The machine's one outside cable plugs in at the back of its rail, and the panel connector needs something to sit in.

It mounts on a flat upright face with two tapped M4 holes, one 20 mm above the other. Datum is that face, at the height midway between the holes. The connector's axis runs parallel to the face, 17 mm out, at datum height. It has an M12 × 1 thread, a 17 mm hexagon on one side of the panel and an 18 mm nut on the other. Its body is 15 mm across and reaches 24 mm from the panel, over the mounting screws. Those must still take a key with the connector in place.

Someone will tug at the cable; allow 100 N along the connector's axis. Rain and dust. We make 100 machines a year.

Two faces at a right angle, one for the screws and one for the connector, are simply a piece of angle. I saw 30 mm off a 28.6 × 28.6 × 3.2 mm 6061 section and drill it in a jig. Paint is enough outdoors.

The connector's hole is 12.2 mm, 17 mm from the mounting face. There the nut's corners clear the mounting face by more than 6 mm and stay within the panel's edge, and the hexagon on the inside clears the other leg. The two 4.5 mm screw holes lie 18 mm from the corner, beyond the connector's hexagon. They are 10 mm above and below its axis, so a 3 mm key passes beside the 15 mm body.

A 100 N tug acts 13.8 mm from the root of the panel leg: 1,380 / 50.4 = 27 MPa, a small part of what the alloy bears.

CAD program (FreeCAD, mm):

```python
"""Plug bracket."""

import FreeCAD as App
import Part
from FreeCAD import Vector

CLEAR = {3: 3.4, 4: 4.5, 5: 5.5, 6: 6.6, 8: 9, 10: 11}  # ISO 273
bracket_leg = 28.575
bracket_t = 3.175
bracket_l = 30
bracket_screw_at = 18
bracket_screw_pitch = 20
plug_at = 17
plug_hole = 12.2
X = Vector(1, 0, 0)
Y = Vector(0, 1, 0)


def angle_section(first, second, wall, z=0):
    points = [(0, 0), (first, 0), (first, wall), (wall, wall), (wall, second), (0, second), (0, 0)]
    return Part.Face(Part.makePolygon([Vector(x, y, z) for x, y in points]))


bracket = angle_section(bracket_leg, bracket_leg, bracket_t, -bracket_l / 2).extrude(Vector(0, 0, bracket_l))
for side in (-1, 1):
    start = Vector(bracket_screw_at, -1, side * bracket_screw_pitch / 2)
    bracket = bracket.cut(Part.makeCylinder(CLEAR[4] / 2, bracket_t + 2, start, Y))
# M12 x 1 connector, IEC 61076-2-101
bracket = bracket.cut(Part.makeCylinder(plug_hole / 2, bracket_t + 2, Vector(-1, plug_at, 0), X))

result = bracket
Part.show(result)
```
